We need the cylinder of a spring balancer that helps a robot's shoulder. The springs, 252 across, are squeezed between a moving piston and a cap on the cylinder's mouth, so the cylinder is pulled forward with up to 18 kN. Free, the springs are 498 to 505 long, and together they give 61 N/mm. The cap bears on them at 367 from the datum below.

Measure from the trunnion axis, positive toward the mouth. The cap seats at 372 with a 262 spigot and twelve M10 screws on a 282 circle; it is 306 across. The piston's rim, 254 across and 14 thick, comes back to −92 and goes forward to 157.

The cylinder hangs between two cheeks whose inner faces are 328 apart. A 45 pin comes in from each and ends 143 from the cylinder's axis, and the cylinder rocks up to 33° on them at every robot cycle. It works outside any guard, in coolant mist, and gets knocked. Make 500 a year.

A closed back, a thick mouth and two side bosses in one piece point to a casting. Ductile iron takes knocks and the repeated pull. It is cast lying, parted through its axis, on one core.

The barrel is 300 outside and 272 inside, which leaves 10 mm round the springs. The 18 kN puts only 18,000 / 12,600 = 1.4 MPa into its 14 mm wall. At the mouth the outside grows to 308 and the bore narrows to a turned 262 for the cap. That ring, 23 wide, holds the M10 threads. Its turned outer edge stands 1 mm outside the cap, where hands would find it sharp, so it has a 1 mm chamfer.

The side bosses are faced 324 apart, 2 mm clear of each cheek. Each is bored 50 for a wrapped bush, 45 x 50 x 20. The pin fills 19 mm of it, so at 9 kN a side the bush bears 9,000 / (45 x 19) = 10.5 MPa, which suits slow rocking. The closed back keeps mist and fingers away from the springs. There is no third boss: nothing on the robot would meet a round one beside the mouth, and it would be 0.9 kg of iron without a job.

The springs stay squeezed even with the rod free. With the piston on the closed back they have 448 mm of room, some 53 less than their free length, and push the cap with 61 x 53 = 3,200 N. The M10 x 35 screws leave their threads after 18 mm, so whoever undoes them has the cap thrown off with 2 kN still behind it. A plate on top of the barrel, beside the mouth, therefore warns of this and says how to open the cylinder: stand the robot's lower arm upright, then free the rod, take the cylinder off the robot, put M10 studs, 120 long, in place of four of the screws, and let the cap out on their nuts, with washers 30 across under them. Upright, the arm has the piston at −92, only 3 mm off the back; leaning, it has up to 18 kN on the rod, which would shoot back as it came free. The washers span the cap's screw holes, which are sunk 18 across, too tight for a nut. The cap must come out 57 mm before the longest spring is free, and on the robot a plate for the cables stands 50 mm ahead of it.

The warning plate is stainless steel, 120 x 90 x 1, bent to the barrel. Coolant could loosen a stuck label, so four drive pins, 3 x 6, hold the plate, in holes that go 7 mm into the 14 mm wall.

The part in CadQuery (millimetres):

```python
"""Balancer shell."""

import math
import cadquery as cq

STOCK = 3  # on the castings' machined faces
EDGE_BREAK = 1  # on the cut edges of castings and plate that a hand meets
LEAST_DRAFT = 1.2
SHELL_D, SHELL_BORE, SHELL_Z = 300, 272, (-112, 372)
SHELL_BOSS = 162

back, mouth = SHELL_Z
rim = SHELL_D / 2 + 4


def spun(profile):
    """A solid of revolution about Z, from corners (radius, z)."""
    return cq.Workplane("XZ").polyline(profile).close().revolve(360, (0, 0, 0), (0, 1, 0))


def spun_across(profile):
    """A pair of solids of revolution about Y, one on each side, from corners (radius, y)."""
    solid = cq.Workplane("XY").polyline(profile).close().revolve(360, (0, 0, 0), (0, 1, 0))
    return solid.union(solid.mirror("XZ"))


# The barrel, with the mouth's outer edge chamfered
barrel = spun([
    (0, back - 10),
    (SHELL_D / 2, back - 10),
    (SHELL_D / 2, mouth - 60),
    (rim, mouth - 50),
    (rim, mouth - EDGE_BREAK),
    (rim - EDGE_BREAK, mouth),
    (0, mouth),
])

# The back end leans in from the parting
reach = 240
lean = reach * math.tan(math.radians(LEAST_DRAFT))
gable = (
    cq.Workplane("YZ")
    .polyline([
        (0, back - 4),
        (reach, back - 4 + lean),
        (reach, mouth + 10),
        (-reach, mouth + 10),
        (-reach, back - 4 + lean),
    ])
    .close()
    .extrude(reach, both=True)
)
skin = barrel.intersect(gable).edges("%ELLIPSE").fillet(28)

# Side bosses
skin = skin.union(spun_across([(0, 120), (52, 120), (45, SHELL_BOSS + STOCK), (0, SHELL_BOSS + STOCK)]))

room = (
    spun([
        (0, back + 12),
        (SHELL_BORE / 2, back + 16),
        (SHELL_BORE / 2, mouth - 60),
        (128, mouth - 44),
        (128, mouth + 160),
        (0, mouth + 166),
    ])
    .edges("%CIRCLE")
    .edges("<Z")
    .fillet(16)
)

# The seat in the mouth, and the faced and bored side bosses
mouth_seat = spun([(0, mouth), (132, mouth), (131, mouth - 1), (131, 312), (0, 312)])
side_seats = spun_across([
    (0, 142),
    (25, 142),
    (25, SHELL_BOSS - 0.5),
    (25.5, SHELL_BOSS),
    (60, SHELL_BOSS),
    (60, SHELL_BOSS + 2 * STOCK),
    (0, SHELL_BOSS + 2 * STOCK),
])

piece = skin.cut(room).cut(mouth_seat).cut(side_seats)

# M10 threads in the mouth, 22 deep
tap_drill = 8.5
thread, depth = 22, 26.5
point = tap_drill / 2 / math.tan(math.radians(59))
tapped = spun([
    (0, mouth),
    (5, mouth),
    (5, mouth - thread),
    (tap_drill / 2, mouth - thread),
    (tap_drill / 2, mouth - depth),
    (0, mouth - depth - point),
]).val()
piece = piece.cut(
    cq.Workplane("XY").polarArray(141, 15, 360, 12).eachpoint(lambda spot: tapped.moved(spot))
)

# The small holes take the drive pins of the warning plate, on top of the barrel (-X is up on the robot)
start = SHELL_D / 2 + 1
pin_hole = (
    cq.Workplane("XY")
    .polyline([
        (start, 0),
        (start, 1.5),
        (start - 8, 1.5),
        (start - 8 - 1.5 / math.tan(math.radians(59)), 0),
    ])
    .close()
    .revolve(360, (0, 0, 0), (1, 0, 0))
)
for z in (220, 300):
    for angle in (159, 201):
        piece = piece.cut(pin_hole.rotate((0, 0, 0), (0, 0, 1), angle).translate((0, 0, z)))

result = piece
```
